This part is the rigid core of an idler roller. It joins a soft tread to a ball bearing on a fixed axle and turns with the tread. Sizes are from the roller's axis and middle plane, z = 0.

- Bearing: 25 × 52 × 15 mm, from z = -7.5 to +7.5. Outer ring 52 mm, 0/-0.013, corners R1; shields 44.5 mm across. Play before fitting is 0.005 to 0.020 mm.
- The bearing is fitted after the tread. Its outer ring must neither creep nor slide out.
- Tread: cast round the part, 63 mm inside diameter, from z = -12.5 to +12.5. It must stay on if its bond weakens.
- Spacers 31 mm across reach the bearing from both ends.
- Load: 1,400 N radial; 300 N sideways at 40 mm radius, either way.
- Temperature: -20 to +80 °C.
- 5,000 a year.

The seat must keep its fit at 80 °C. Aluminium would open about 0.03 mm more than the bearing, so the hub is steel C45, turned from tube with rim, seat and shoulder in one chucking.

- **Seat:** 52 M7, drawn at 51.985 mm. A tighter fit would take up more of the bearing's play. Retaining compound locks the ring against creep and side load.
- **Shoulder:** 5 mm long with a 46 mm opening, it stops the bearing at z = -7.5 and clears the shield. Its corner radius of 0.5 mm sits inside the ring's R1, so the ring lies flat.
- **Mouth:** 52.4 mm across for 4 mm, then a 0.6 mm long taper. It guides the bearing in square and leaves the full width of the ring seated.
- **Rim:** three grooves, 3 mm wide and 0.5 mm deep at 7 mm pitch, key the tread sideways. At least 4.8 mm of steel remains under them. Grooves alone would let the tread turn on the rim if the bond weakens, so the lands between them are knurled 0.3 mm deep. The knurl is rolled before the seat is finish-bored, so its pressure can't spoil the fit; the program draws the lands plain.

The part in CadQuery (millimetres):

```python
"""Hub."""

import cadquery as cq

WIDTH = 25
BEARING_D = 52
BEARING_W = 15
HUB_D = 63
HUB_EDGE = 0.3
M7 = (-0.03, 0)  # ISO 286 limits at 52
INTERFERENCE = -sum(M7) / 2  # a light press; retaining compound locks the ring against creep and side load
SEAT_D = BEARING_D - INTERFERENCE  # housing seat 6205, 52 M7, finish-bored
SEAT_CORNER_R = 0.5
MOUTH_D = 52.4  # guides the bearing to its seat
MOUTH_DEPTH = 4
LEAD_IN = 0.6
SHOULDER_D = 46  # 6205 abutment; stops the outer ring with the bearing on the middle plane
GROOVES = 3  # key the tread against side load
GROOVE_PITCH = 7
GROOVE_W = 3
GROOVE_DEPTH = 0.5
KNURL_DEPTH = 0.3  # on the lands between the grooves, drawn plain; keys the tread against turning

face, floor = WIDTH / 2, -BEARING_W / 2
hub = (
    cq.Workplane("XZ")
    .moveTo(SHOULDER_D / 2 + HUB_EDGE, -face)
    .lineTo(HUB_D / 2, -face)
    .lineTo(HUB_D / 2, face)
    .lineTo(MOUTH_D / 2 + HUB_EDGE, face)
    .lineTo(MOUTH_D / 2, face - HUB_EDGE)
    .lineTo(MOUTH_D / 2, face - MOUTH_DEPTH)
    .lineTo(SEAT_D / 2, face - MOUTH_DEPTH - LEAD_IN)
    .lineTo(SEAT_D / 2, floor + SEAT_CORNER_R)
    .tangentArcPoint((-SEAT_CORNER_R, -SEAT_CORNER_R), relative=True)
    .lineTo(SHOULDER_D / 2 + HUB_EDGE, floor)
    .lineTo(SHOULDER_D / 2, floor - HUB_EDGE)
    .lineTo(SHOULDER_D / 2, -face + HUB_EDGE)
    .close()
    .revolve(360, (0, 0, 0), (0, 1, 0))
)
grooves = (
    cq.Workplane("XZ")
    .center(HUB_D / 2, 0)
    .rarray(1, GROOVE_PITCH, 1, GROOVES)
    .rect(2 * GROOVE_DEPTH, GROOVE_W)
    .revolve(360, (-HUB_D / 2, 0, 0), (-HUB_D / 2, 1, 0))
)

result = hub.cut(grooves)
```
